Two uprights hold up the rear of a guard cage between a cargo deck and the vehicle's battery. Each stands where a 20 mm round cross tube ends square against the inner side of a 20 mm side tube, which runs on past it. It carries a mitred corner of two more such tubes, one running forward and one across, whose axes are 162 mm above the first. Should 100 kg of cargo slide forward in a 4 m/s² stop and lean on the top tube, each upright takes 200 N sideways at its upper end. They live outdoors, and 100 are wanted a year.

Taken as a cantilever, from the top tube's axis down to the upper side of the lower tubes, the upright sees 200 x 152 = 30 N m. S235 tube of 16 x 1.5 mm has a section modulus of 227 mm³, so the stress is 134 MPa against a yield of 235 MPa.

At 16 mm it is narrower than the 20 mm tubes it meets, which leaves a ledge for the weld all round.

Each end meets two tubes at once, so it gets two 20 mm notches at right angles. They leave three points that bear on the tubes and set the post upright. The post is 150 mm long from tip to tip, 6 mm short of each axis: that is where a 20 mm notch runs out at the edge of a 16 mm tube.

Each notch is cut only where its tube lies: at the foot the cross tube's notch stops at the post's axis, and at the head both stop at the mitre. Notches right through, as if the tubes crossed, would make both ends alike, but they wouldn't fit. Where a tube is missing, the post's edge would stay 10 mm from the axis while the other tube's surface falls away to 6 mm. That would leave gaps of up to 4 mm at the outer side of the foot and at the outer and rear sides of the head, too wide to weld soundly in a 1.5 mm wall.

A tube laser cuts these ends. The posts are a left and a right, each with its top marked; the program draws the left one, and the right one is its mirror image.

CAD program (build123d, mm):

```python
"""Rear post."""

from build123d import *

TUBE_D, POST_D, TUBE_WALL = 20, 16, 1.5
CAGE_H = 162  # between the axes of the lower and the upper tubes


def tube(d, start, end):
    with BuildPart() as length:
        with BuildSketch(Plane.YZ.offset(start)):
            Circle(d / 2)
            Circle(d / 2 - TUBE_WALL, mode=Mode.SUBTRACT)
        extrude(amount=end - start)
    return length.part


def tube_end(way, side):
    """The room of a tube that runs along z, or is turned from it about x, on this side of the plane in which it ends."""
    with BuildPart() as room:
        Cylinder(TUBE_D / 2, 2 * TUBE_D, rotation=(way, 0, 0))
        split(bisect_by=Plane((0, 0, 0), z_dir=side), keep=Keep.TOP)
    return room.part


def rear_post():
    """The left post, along x from its foot; y points inward and z forward. The right one is its mirror image."""
    with BuildPart() as post:
        add(tube(POST_D, 0, CAGE_H))  # the notches leave its tips 6 mm short of each axis
        Cylinder(TUBE_D / 2, 2 * TUBE_D, mode=Mode.SUBTRACT)  # the side tube runs on past the foot
        add(tube_end(90, (0, 1, 0)), mode=Mode.SUBTRACT)  # the cross tube lies on the inner side only
        with Locations((CAGE_H, 0, 0)):  # the head's two tubes end at their mitre
            add(tube_end(0, (0, -1, 1)), mode=Mode.SUBTRACT)
            add(tube_end(90, (0, 1, -1)), mode=Mode.SUBTRACT)
    return post.part


result = rear_post()
```
